The front axle module of a warehouse platform rocks on this part, 3 degrees each way, for as long as the platform drives.

- Two frame bulkheads hold it. Each is 20 mm thick with a 25.04 mm bore, and their middles are 279 mm apart.
- Just inside each bulkhead, 0.2 mm from its face, the module has a bronze bush 24.8 mm long with a running bore of 25.06 mm.
- The rearward end carries up to 6.3 kN, at a floor joint under peak drive.
- It goes in last, pushed through from the front with the module offered up, and must come out the same way for service.
- It must not creep out endways.
- Dust reaches it. 100 a year.

Bores of 25 mm and slow rocking in bronze point to ground, hardened shafting. It is sold to size, with a surface that resists dust and wear, so the shop only has to cut and finish the ends.

Strength follows easily. From the middle of a bulkhead to the middle of its bush is 22.6 mm, so 6.3 kN bends the pin with 142 N m, or 93 MPa. The bush pressure is 6,300 / (25 x 24.8) = 10 MPa.

The pin has one diameter throughout, so it can pass all four bores from either end, and 1 mm chamfers help it find them. Its length of 299 mm brings both ends flush with the bulkheads' outer faces. Each end is tapped M10, 20 mm deep, in the soft core under the hard skin. A screw and a washer wider than the bore then hold it endways.

The part in FreeCAD (millimetres):

```python
"""Pivot pin."""

import FreeCAD as App
import Part
from FreeCAD import Vector

PITCH = {3: 0.5, 4: 0.7, 5: 0.8, 6: 1.0, 8: 1.25, 10: 1.5}
BULKHEAD_X = (-531, -252)
BULKHEAD_T = 20
PIVOT_D = 25


def hole(d, depth, place, down):
    """A hole down from a place."""
    return Part.makeCylinder(d / 2, depth, place, down)


def tap_drill(size):
    return round(size - PITCH[size] + 0.01, 1)


def tapped(size, depth, place, down):
    """A blind thread down from a place, drilled three pitches deeper."""
    thread = hole(size, depth, place, down)
    drill = hole(tap_drill(size), depth + 3 * PITCH[size], place, down)
    return thread.fuse(drill).removeSplitter()


PIVOT_L = BULKHEAD_X[1] - BULKHEAD_X[0] + BULKHEAD_T

pin = Part.makeCylinder(PIVOT_D / 2, PIVOT_L, Vector(0, 0, -PIVOT_L / 2))
pin = pin.makeChamfer(1, [e for e in pin.Edges if isinstance(e.Curve, Part.Circle)])
for end in (1, -1):
    pin = pin.cut(tapped(10, 20, Vector(0, 0, end * PIVOT_L / 2), Vector(0, 0, -end)))

result = pin
Part.show(result)
```
